The cabin of a two-seat aircraft needs a member on each side that is both windscreen pillar and roof rail, 400 a year. Measure from the sharp corner where the outer windscreen and roof planes meet: the screen drops forward at 68° to the horizontal, the roof falls aft at 10.5°, and the skin rounds the corner at 330 mm radius. At the member's foot a sill butts against its rear face, 1,270 to 1,320 mm below the corner. From there it runs up the screen and 1,830 mm aft along the roof, and stays at least 20 mm inside the skin. Posts 50 mm wide meet it from below at 890, 1,230 and 1,720 mm aft, and cross headers 50 mm high meet its inner side at 430, 1,185 and 1,720 mm along the roof. The first header pulls it up with 1.4 kN in hover and 6.1 kN in an emergency.

Pillar and rail are one piece, so no weld sits at the corner. I use 50 × 50 × 6 mm box tube in 6061-T6, which matches the posts and headers on the outside and gives flat faces to weld them to.

The centreline runs 50 mm inside the skin, which leaves 25 mm outside the tube. Keeping it parallel to the skin turns the 330 mm corner into a 280 mm bend of 78.6°. That is 5.6 times the tube's depth, and stretches the outer wall by 9%, while 6061-T6 is only sure to give 8%. So the tube is bent in the softer T4 temper and aged to T6 afterwards. The developed length is about 3.09 m.

The emergency pull acts between the corner and the first post, about 905 mm apart. With the posts' 2 mm wall the section modulus would be 5,660 mm³, and bending at the header about 120 MPa if both ends are held stiffly and 240 MPa if they are free. Welding softens this alloy to a yield strength of about 105 MPa, so such a tube would yield at the header joint: it would be overloaded by 15% at best and 130% at worst. So the wall is 6 mm, with the extra metal on the inside. That raises the modulus to about 13,500 mm³ and brings the stress down to between 50 and 102 MPa, which at worst is only 3% under yield. It adds 5.6 kg to each member, which now weighs 8.7 kg. The header joint still has to be load-tested.

The part in build123d (millimetres):

```python
"""Roof hoop.

y points aft and z up. The corner that the brief measures from is PEAK, at y = -470 and z = 2220; x = 0 is the middle of the tube.
"""

import math
from collections import namedtuple
from functools import cache
from build123d import *

DECK = 900
FLOOR = 902
NOSE_Y = -1000
PEAK, CROWN_R = (-470, 2220), 330
ROOF_SLOPE = 10.5
CAGE_IN = 50
HOOP_END = 1830
Section = namedtuple("Section", "w h wall r flange sole", defaults=[0, 0])  # flange and sole are for tubes of uneven wall, and stay 0 here
HOOP_TUBE = Section(50, 50, 6, 4)  # as the posts outside, but with a wall that bears the first header's pull
X = Vector(1, 0, 0)
Z = Vector(0, 0, 1)
CUT = Mode.SUBTRACT


def sin(a):
    return math.sin(math.radians(a))


def tan(a):
    return math.tan(math.radians(a))


def path(points, closed=False):
    """Lines through points (u, v), with an arc where a point has a radius as its third number."""
    spots, runs = [Vector(p[0], p[1]) for p in points], []
    for k, (p, b) in enumerate(zip(points, spots)):
        if len(p) < 3:
            runs.append([b])
            continue
        u, v = (spots[k - 1] - b).normalized(), (spots[(k + 1) % len(spots)] - b).normalized()
        half = u.get_angle(v) / 2
        runs.append([b + u * (p[2] / tan(half)), b + (u + v).normalized() * (p[2] / sin(half) - p[2]), b + v * (p[2] / tan(half))])
    edges = []
    for k, run in enumerate(runs):
        after = runs[(k + 1) % len(runs)][0]
        edges += [Edge.make_three_point_arc(*run)] if len(run) == 3 else []
        edges += [Edge.make_line(run[-1], after)] if (closed or k < len(runs) - 1) and (after - run[-1]).length > 1e-6 else []
    return Wire(edges)


def inset(points, by, closed=False):
    """The same path, moved to its left."""
    spots, out = [Vector(p[0], p[1]) for p in points], []
    for k, (p, b) in enumerate(zip(points, spots)):
        u, v = b - spots[k - 1], spots[(k + 1) % len(spots)] - b
        u, v = (v, v) if k == 0 and not closed else (u, u) if k == len(spots) - 1 and not closed else (u, v)
        m, n = Z.cross(u).normalized(), Z.cross(v).normalized()
        q = b + (m + n) * (by / (1 + m.dot(n)))
        out.append((q.X, q.Y, *(r - by * math.copysign(1, u.cross(v).Z) for r in p[2:])))
    return out


def spot(place, *at):
    return (place * Pos(*at)).position


ROOF = Pos(0, *PEAK) * Rot(-ROOF_SLOPE, 0, 0)
RAKE = math.degrees(math.atan2(PEAK[1] - FLOOR, PEAK[0] - NOSE_Y))


def screen_y(z, inside=0.0):
    return NOSE_Y + (z - FLOOR) / tan(RAKE) + inside / sin(RAKE)


HOOP = inset([(screen_y(DECK + 5), DECK + 5), (*PEAK, CROWN_R), tuple(spot(ROOF, 0, HOOP_END, 0))[1:]], -CAGE_IN)


@cache
def make_roof_hoop():
    """Windscreen pillar and roof rail in one bent tube."""
    line = Plane.YZ * path(HOOP)
    with BuildPart() as part:
        with BuildSketch(Plane(line @ 0, X, line % 0)):
            RectangleRounded(HOOP_TUBE.w, HOOP_TUBE.h, HOOP_TUBE.r)
            Rectangle(HOOP_TUBE.w - 2 * HOOP_TUBE.wall, HOOP_TUBE.h - 2 * HOOP_TUBE.wall, mode=CUT)  # square corners, as the wall is thicker than the outer radius
        sweep(path=line)
    return part.part


result = make_roof_hoop()
```
